Two circuit boards in a small robot are stacked, and six of these hold the upper one and carry current and signals up to it.

- Both boards are 1.6 mm thick, with 3.2 mm holes on a 23 mm radius, 20 degrees apart in two groups of three. An M3 x 6 screw comes through each board.
- Heights from the lower board's top: a power jack beside the stack, with its plug in, reaches 11.2 mm. A USB plug up to 7 mm thick lies over it, its axis 2.8 mm above the upper board's underside.
- Neighbouring ones are at different voltages and must not touch.
- Up to 0.9 A through one of them.
- 30,000 a year.

The plug sets the height. Its axis must be at least 11.2 + 3.5 = 14.7 mm up, so the upper board's underside can't be lower than 11.9 mm. The catalogue length of 12 mm fits.

Each screw reaches 6 - 1.6 = 4.4 mm into the thread. Two of them leave 3.2 mm between their tips, so the M3 thread can run right through.

Brass conducts well and doesn't rust at the pads. The section is about 14.6 mm², and 0.9 A through 12 mm of it loses next to nothing.

Hexagon bar gives a grip for a spanner while the screws are tightened. At 5 mm across flats it is 5.8 mm over the corners. The holes are 8 mm apart, so at least 2.2 mm of air stays between neighbours however they are turned. The part is turned from bar, tapped and chamfered at both ends, and bought as a standard standoff.

The model, in CadQuery:

```python
"""Post. Tapped right through; it stands on the lower board's top, z = 0."""

import math

import cadquery as cq

POST_H, POST_AF = 12, 5
d = 3
across = POST_AF
high = POST_H

hexagon = (
    cq.Workplane("XY")
    .polygon(6, across / math.cos(math.pi / 6))
    .extrude(high)
)

nut = (
    cq.Workplane("XY")
    .circle(0.59 * across)
    .extrude(high)
    .edges("%CIRCLE")
    .chamfer(0.08 * across)
    .intersect(hexagon)
    .faces(">Z")
    .workplane(origin=(0, 0, high))
    .hole(d)
)

result = nut
```
